A table-top robot gets its character, and its head some protection in a tumble, from a helmet that slips over the closed head from above. The head is 37.4 mm wide; from its turning axis and the lower lid of the servo inside, it reaches 15.4 mm forward, 37 back and 49 up under a rounded dome, and has a hole for a 2.2 x 9.5 mm tapping screw at the nape, 18 up. An eye mark 30.5 mm up and a mouth and grille below 10 mm must stay visible, as must a cable opening at the nape whose upper edge is at 7.5 mm, while screw wells in the sides from 14 to 22 mm up should be hidden; make 500 a year, for indoor use.

The shape is a thin, decorated dome, so I injection-mould it in ABS with a nominal wall of 2 mm. It starts 0.3 mm off the head, and below 27 mm the inside widens slightly toward the rim, so that it slips on without scraping. Carried on above 27 mm, the same taper would narrow the inside, and from 46 mm up it would cut as much as 0.07 mm into the head at the top of the forehead. So it stops at 27 mm, which leaves a gap of about 0.16 mm at that tightest place.

Crest ribs, ear discs, brow recesses and the lines on cheek and nape all lie on the front and sides. A mould that parts down the middle of the face releases them sideways. One slide then forms the inside and a pin the screw hole. The gate is at the nape.

The visor is a slot 10.5 mm high at eye level, cut right across the front. The rim runs at about 12 mm in front and 11 at the nape, which shows mouth and grille, clears the cable and covers the screw wells.

One screw at the nape holds it, so it comes off quickly. Over the ear discs it is about 46 mm wide.

CAD program (build123d, mm):

```python
"""Helmet."""

import functools
from math import cos, hypot, radians, sin, tan
from build123d import *

HEAD_FRONT, HEAD_NOSE, HEAD_CHEEK, HEAD_SIDE, HEAD_SEAM, HEAD_BACK, HEAD_CORNER = -17.6, 8, (19.8, -8.5), 21, 11, 39, 11
DOME_Z, CROWN_Z, DOME_SIDE, DOME_FRONT, DOME_BACK = 27, 51.5, 12.5, 4, 17
HELMET_WALL = 2
DRAFT = 1
HELMET_FLARE = 0.6
VISOR_Z, VISOR_H, VISOR_END = 30.5, 10.5, -9
HELMET_RIM = [(-25, 12.5), (-9, 12), (13, 8), (15, 10), (45, 11)]
BROW = [(-9, 24), (-3.5, 24.5), (-1, 31), (-6, 42), (-12.5, 42.5), (-14.5, 37), (-14.5, 29)]
CHEEK_LINE, NAPE_LINE = [(-10.4, 11), (-9.6, 11), (-13, 19.5), (-13.8, 19.5)], [(22.5, 32), (22.5, 31), (30, 26), (30, 27)]
CREST_HALF, CREST = 6, [(-18.6, 37), (-18, 45.5), (-17, 45.8), (-16.8, 46.7), (-17.7, 46.9), (-17.3, 48.2), (-16.3, 48.5), (-16, 49.2), (-16.8, 49.4), (-16, 50.7), (-13.5, 50.2), (-15, 45), (-16.2, 37)]
EAR_AT, EAR_DISC_D, EAR_DISC_H, EAR_ROOT = (13, 30.5), 16, 1.8, 2.5
NAPE_SCREW_Z = 18
STANDING = (Align.CENTER, Align.CENTER, Align.MIN)


def outline(points):
    Polygon(*points, align=None)


def both_sides(half):
    """A whole outline from its right half, given from the bottom up."""
    return half + [(-x, y) for x, y in half[::-1] if x]


def round_corners(sketch, points, radius):
    fillet([v for v in sketch.vertices() if any(hypot(v.X - x, v.Y - y) < 0.01 for x, y in points)], radius)


def mirrored(points):
    return [(s * x, y) for x, y in points for s in (-1, 1)]


@functools.cache
def head_form(inset, flare=0):
    """The head's outer shape, or what lies inset within it: a faceted face, a round nape and a dome.
    Sides and ends fall away from the moulds' partings; flare widens it downward from the dome's foot."""
    slope, rise = tan(radians(DRAFT)), CROWN_Z + 0.5 - DOME_Z - inset
    levels = [(z, 0) for z in range(DOME_Z - 36, DOME_Z, 9)] + [(DOME_Z + rise * sin(radians(a)), a) for a in range(0, 85, 14)]
    sections = []
    for z, a in levels:
        shrink = lambda depth: depth - (depth - inset) * cos(radians(a)) - flare * slope * max(DOME_Z - z, 0)
        narrow, front, back = shrink(DOME_SIDE), HEAD_FRONT + shrink(DOME_FRONT), HEAD_BACK - shrink(DOME_BACK)
        side, corner = HEAD_SIDE - narrow, HEAD_CORNER - 0.55 * narrow
        nose = HEAD_NOSE - 0.25 * narrow
        half = [(0, front - nose * slope), (nose, front), (HEAD_CHEEK[0] - narrow, HEAD_CHEEK[1] + 0.35 * inset - 0.1 * (narrow - inset)),
                (side, HEAD_SEAM), (side - (back - HEAD_SEAM) * slope, back), (0, back + side * slope)]
        with BuildSketch(Plane.XY.offset(z), mode=Mode.PRIVATE) as section:
            outline(both_sides(half))
            round_corners(section, mirrored(half[4:5]), corner)
        sections.append(section.sketch.face().outer_wire())
    form = Solid.make_loft(sections)
    for x in (-1, 1):
        for y in (-1, 1):
            form = form.split(Plane((0, HEAD_SEAM, CROWN_Z - inset), z_dir=(x * 1.5 * slope, y * slope, 1)), Keep.BOTTOM)
    return form.solid()


def side_prism(profile, start, end, grow=1):
    """A profile in y and z, run out along x to both sides with draft; it grows outward, or shrinks if grow is -1."""
    face = Plane.YZ.offset(start) * profile.face()
    with BuildPart(mode=Mode.PRIVATE) as prism:
        extrude(face, end - start, dir=(1, 0, 0), taper=-1.5 * DRAFT * grow)
        mirror(about=Plane.YZ)
    return prism.part


def profile(points, radius=0):
    with BuildSketch(mode=Mode.PRIVATE) as shape:
        outline(points)
        if radius:
            fillet(shape.vertices(), radius)
    return shape.sketch


@functools.cache
def helmet_outside():
    """The helmet before it is hollowed."""
    with BuildSketch(mode=Mode.PRIVATE) as visor:
        with Locations((VISOR_END - 10, VISOR_Z)):
            SlotCenterToCenter(20, VISOR_H)
    with BuildPart(mode=Mode.PRIVATE) as helmet:
        add(head_form(0))
        add(side_prism(profile(BROW, 1.5), HEAD_NOSE, HEAD_SIDE + 2).cut(head_form(0.8)), mode=Mode.SUBTRACT)
        for line in (CHEEK_LINE, NAPE_LINE):
            add(side_prism(profile(line), HEAD_NOSE, HEAD_SIDE + 2).cut(head_form(0.5)), mode=Mode.SUBTRACT)
        add(side_prism(profile(CREST), 0, CREST_HALF, -1))
        for s in (-1, 1):
            with Locations(Plane((s * (HEAD_SIDE - EAR_ROOT), *EAR_AT), z_dir=(s, 0, 0))):
                Cone(EAR_DISC_D / 2 + 0.8, EAR_DISC_D / 2 - 0.6, EAR_DISC_H + EAR_ROOT, align=STANDING)
                with Locations((0, 0, EAR_ROOT + 0.3)):
                    Cone(EAR_DISC_D / 2 - 3.5, EAR_DISC_D / 2 - 1.8, EAR_DISC_H, align=STANDING, mode=Mode.SUBTRACT)
        add(side_prism(visor.sketch, 0, HEAD_SIDE + 2), mode=Mode.SUBTRACT)
        add(side_prism(profile(HELMET_RIM[::-1] + [(HELMET_RIM[0][0], -15), (HELMET_RIM[-1][0], -15)]), 0, HEAD_SIDE + 2), mode=Mode.SUBTRACT)
    return helmet.part


def along_y(x, y, z, way=1):
    return Plane((x, y, z), x_dir=(1, 0, 0), z_dir=(0, way, 0))


def pin(x, z, start, end, diameter, grow=1):
    """A drafted round along y, of that diameter at start."""
    length = abs(end - start)
    return Solid.make_cone(diameter / 2, diameter / 2 + grow * length * tan(radians(0.6 * DRAFT)), length, along_y(x, start, z, 1 if end > start else -1))


def nape_hole():
    return pin(0, NAPE_SCREW_Z, HEAD_BACK - 4, HEAD_BACK + 10, 2.4)


with BuildPart() as helmet:
    add(helmet_outside())
    add(head_form(HELMET_WALL, HELMET_FLARE), mode=Mode.SUBTRACT)
    add(nape_hole(), mode=Mode.SUBTRACT)

result = helmet.part
```
